- A loose hatch in a robot's roof rests on this piece, flush with the roof.
- The roof is white ABS, 3 mm thick. Its underside is flat out to a 162.4 mm radius from the head's axis, and curves up beyond that. The hatch is 3 mm thick too, and 0.6 mm smaller than its opening all round.
- Opening, measured backward from the head's axis: a 158 mm radius at the back, a straight front edge at 84 mm, sides 170 mm apart, corners 12 mm.
- A filler cap, 48 mm across and centred at 127 mm, sits below this piece and must lift out through it when the tank is filled.
- Below, a catch basin's rim stands 8.9 mm outside the opening's edge, with its top 2 mm under the roof. Water that runs in past the hatch must drip inside that rim.
- A hand may press on the hatch with 75 N.
- One for each robot, 200 a year.

Roof and hatch are equally thick, so a flat frame bonded under the roof brings the hatch flush with no step to machine. It is laser cut from ABS sheet, which bonds well to the ABS roof.

Outward it laps the roof by 8 mm. That is the bonded width, and it stops 0.9 mm short of the basin's rim. Along the back, though, only 4.4 mm of it lies flat on the roof: from there the roof curves up, and at the frame's outer edge, at 166 mm, it is 0.9 mm away. So the frame is bonded with a gap-filling methacrylate adhesive, laid thick enough at the back to fill that wedge; a thin solvent cement wouldn't bridge it. At 3 mm thick its underside hangs 1 mm below the top of that rim, so drips fall inside.

Inward it reaches 5 mm into the opening and holds the hatch on 4.4 mm. More would foul the filler cap, which now passes with 2 mm at the back. If 75 N bears on 40 mm of the edge, the stress is 75 × 5/60 = 6 MPa, far below what ABS takes. The frame is closed all round, so water can't leave through a gap outside the basin.

The model, in FreeCAD:

```python
"""Hatch ledge. Bonded under the roof all round; what runs in past the hatch drips from it into the filler well."""

import FreeCAD as App
import Part
from FreeCAD import Vector

WALL = 3
HATCH_R = 158
HATCH_X = -84
HATCH_W = 170
HATCH_LAP = 8


def hatch_plate(margin):
    width = HATCH_W + 2 * margin
    disc = Part.makeCylinder(HATCH_R + margin, WALL)
    block = Part.makeBox(HATCH_R, width, WALL, Vector(HATCH_X + margin - HATCH_R, -width / 2, 0))
    plate = disc.common(block)
    corners = [e for e in plate.Edges if e.BoundBox.ZLength > WALL / 2]
    return plate.makeFillet(12 + margin, corners)


ledge = hatch_plate(HATCH_LAP).cut(hatch_plate(-HATCH_LAP / 2 - 1))

result = ledge
Part.show(result)
```
